The base of a dart launcher on an indoor robot is a straight member, 80 mm wide between its supporting legs, that carries a screw drive and its slide; one is needed a year. Measured from its rear end and centreline, it takes on top two 12 mm guide rails at ±30 mm, from 1 to 226 mm, on M3 screws, and a bow's plate on M5 screws at ±30 mm, 296 mm along, and ±10 mm, 336 mm along; the legs grip its sides at 165 and 186 mm, a foot carries the first 26 mm, and smaller fittings on its sides and underside are placed at assembly. A motor plate on the rear end pulls on two M5 screws at ±10 mm, mid-height, with 150 N each, and a blow of 300 N square to the member can fall 151 mm along and 100 mm off the centreline.

Screws arrive from four sides, and some find their place only at assembly, so I use slotted profile rather than a drilled plate. A 20 x 80 section has its slots at ±10 and ±30 mm, exactly where the guides and the bow's plate want them, and one more along each side. It is sawn to 345 mm, which leaves 9 mm beyond the last screws. The only machining is an M5 thread, 16 mm deep, in the two middle cores at the rear.

The blow bends it between foot and legs with about 300 × 138 × 24 / 162 = 6.1 N m. Counting only the 1.6 mm outer skins, which give some 1,500 mm³, that is 4 MPa. Being 100 mm off centre, the blow also twists the bed with 30 N m, which the legs mostly take as a pair of forces.

The model, in build123d:

```python
"""Bed."""

from build123d import *

CLEAR = {2.2: 2.4, 2.5: 2.9, 2.9: 3.3, 3: 3.4, 3.5: 3.9, 4: 4.5, 5: 5.5}  # clearance hole by screw size
PROFILE, PROFILE_R = 20, 1.5
SLOT_W, SLOT_LIP, SLOT_INNER, SLOT_SHOULDER, SLOT_DEPTH, SLOT_FLOOR = 6.2, 1.6, 11, 3.5, 6, 6.2
CORE_D, CORE_THREAD, PROFILE_WALL = 4.2, 16, 1.6
CORNER_SINK_D = 9  # counterbore for screws across the profile, of which the bed has none
BED_L = 345
BED_CELLS = 4
BED_W = 238
FLIGHT_W = 318
BLOCK_CORES = [(-PROFILE / 2, BED_W), (PROFILE / 2, BED_W), (0, FLIGHT_W)]
Y = Vector(0, 1, 0)
Z = Vector(0, 0, 1)
ON_BASE = (Align.CENTER, Align.CENTER, Align.MIN)


def spot(at, way=Z, x=None):
    """A place whose z points along way."""
    return Plane(origin=at, z_dir=way, x_dir=x).location


def outline(points, r=0):
    with BuildSketch() as sketch:
        area = sum(a[0] * b[1] - a[1] * b[0] for a, b in zip(points, [*points[1:], points[0]]))
        Polygon(*(points if area > 0 else points[::-1]), align=None)
        if r:
            fillet(sketch.vertices(), r)
    return sketch.sketch


def pins(places, d, length):
    """Cylinders that stand on the places: bosses, or the tools of holes."""
    with BuildPart() as solid:
        with Locations(*places):
            Cylinder(d / 2, length, align=ON_BASE)
    return solid.part


def profile_section(cells=1):
    half, side = cells * PROFILE / 2, PROFILE / 2
    cores = [PROFILE * k - half + side for k in range(cells)]
    flank = [(SLOT_W / 2, -1), (SLOT_W / 2, SLOT_LIP), (SLOT_INNER / 2, SLOT_LIP), (SLOT_INNER / 2, SLOT_SHOULDER), (SLOT_FLOOR / 2, SLOT_DEPTH)]
    slot = outline(flank + [(-x, y) for x, y in flank[::-1]])
    neck, waist = side - SLOT_INNER / 2 - PROFILE_WALL, SLOT_DEPTH
    quarter = [(waist, SLOT_FLOOR / 2), (neck, SLOT_DEPTH), (neck, side - PROFILE_WALL)]
    upper = quarter + [(-x, y) for x, y in quarter[::-1]]
    with BuildSketch() as section:
        RectangleRounded(2 * half, PROFILE, PROFILE_R)
        with Locations(*[Location((x, -s * side), 90 - 90 * s) for x in cores for s in (1, -1)], Location((half, 0), 90), Location((-half, 0), -90)):
            add(slot, mode=Mode.SUBTRACT)
        with Locations(*[(x, 0) for x in cores]):
            Circle(CORE_D / 2, mode=Mode.SUBTRACT)
        for x in cores[1:]:
            with Locations((x - side, 0)):
                add(outline(upper + [(-a, -b) for a, b in upper]), mode=Mode.SUBTRACT)
    return section.sketch


BED_TAPS = [(x, 0) for x, w in BLOCK_CORES if w == BED_W]
length = BED_L
cells = BED_CELLS
tapped = BED_TAPS
cross = ()

with BuildPart() as rail:
    extrude(profile_section(cells), amount=length)
    for x, z in tapped:
        add(pins([spot((x, 0, z), -Z if z else Z)], 5, CORE_THREAD), mode=Mode.SUBTRACT)
    for z in cross:
        with Locations(spot((0, -PROFILE / 2, z), -Y)):
            CounterBoreHole(CLEAR[5] / 2, CORNER_SINK_D / 2, SLOT_DEPTH)

result = rail.part
```
